- Braces the back of a floor-standing oil mist collector's stand, below the sump. The front stays open for the drain valve, so nothing else ties the legs lengthwise down there.
- Datum: x from the middle, z from the hall floor.
- Legs: 5 mm plate, with facing edges at x = ±1,137. Their foot pads reach in to x = ±1,120 and are 5 mm thick.
- Sump wall: its outer face is level with the legs' inner faces, and starts at z = 550.
- Load: a blower hangs behind this side, so take the whole dry mass of 1,150 kg, or 11.3 kN, as spread along the top.
- Oily hall air, 10 to 40 °C.
- 80 a year, one per collector.

One flat piece of 5 mm S235 does this job. It lies against the sump wall and comes flush with the 5 mm legs, so it is welded to them edge to edge. Laser cutting the whole truss from one plate saves the joints between separate bars. It is painted with the stand.

The top chord is 58 mm deep and lies wholly on the sump wall, from z = 550 to 608. Five windows leave chords and diagonals at least 58 mm wide, and 45 mm strips along the legs. The lower edge rises from z = 6, which clears the foot pads by 1 mm, to about 258 in the middle.

At mid-span the load bends it with 11,300 x 2,274 / 8 = 3.2 million N mm. The chords' centres are 288 mm apart there, so each takes 11.2 kN. In the lower one, 66 x 5 mm, that is 34 N/mm², without counting on the sump wall.

The model, in CadQuery:

```python
"""Truss, drawn flat: x runs from the middle, y is the height above the hall floor (the brief's z), and the face at z = 0 lies against the sump wall."""

import cadquery as cq

PLATE = 5
BAY_W = 800
LENGTH = 3 * BAY_W
END = LENGTH / 2
LEG_W = 63
SKIRT_Z, TRUSS_TOP, TRUSS_FOOT, TRUSS_ARCH, ARCH_R = 550, 608, 6, 274, 600
TRUSS_WINDOWS = [[(1050, SKIRT_Z), (280, SKIRT_Z), (168, 346)], [(1092, 488), (232, 283), (1092, 86)]]
TRUSS_MIDDLE = [(-186, SKIRT_Z), (-70, 324), (70, 324), (186, SKIRT_Z)]


def outline(points, radius=0):
    """A polygon plate through the points, with rounded corners if a radius is given."""
    plate = cq.Workplane("XY").polyline(points).close().extrude(PLATE)
    return plate.edges("|Z").fillet(radius) if radius else plate


def mirrored(points):
    return [(-u, v) for u, v in points[::-1]]


half = [(END - LEG_W, TRUSS_TOP), (END - LEG_W, TRUSS_FOOT)]
truss = (
    outline([*half, (0, TRUSS_ARCH), *mirrored(half)])
    .edges("|Z")
    .edges(cq.selectors.NearestToPointSelector((0, TRUSS_ARCH, PLATE / 2)))
    .fillet(ARCH_R)
)
for window in (*TRUSS_WINDOWS, *map(mirrored, TRUSS_WINDOWS), TRUSS_MIDDLE):
    truss = truss.cut(outline(window, 3))

result = truss
```
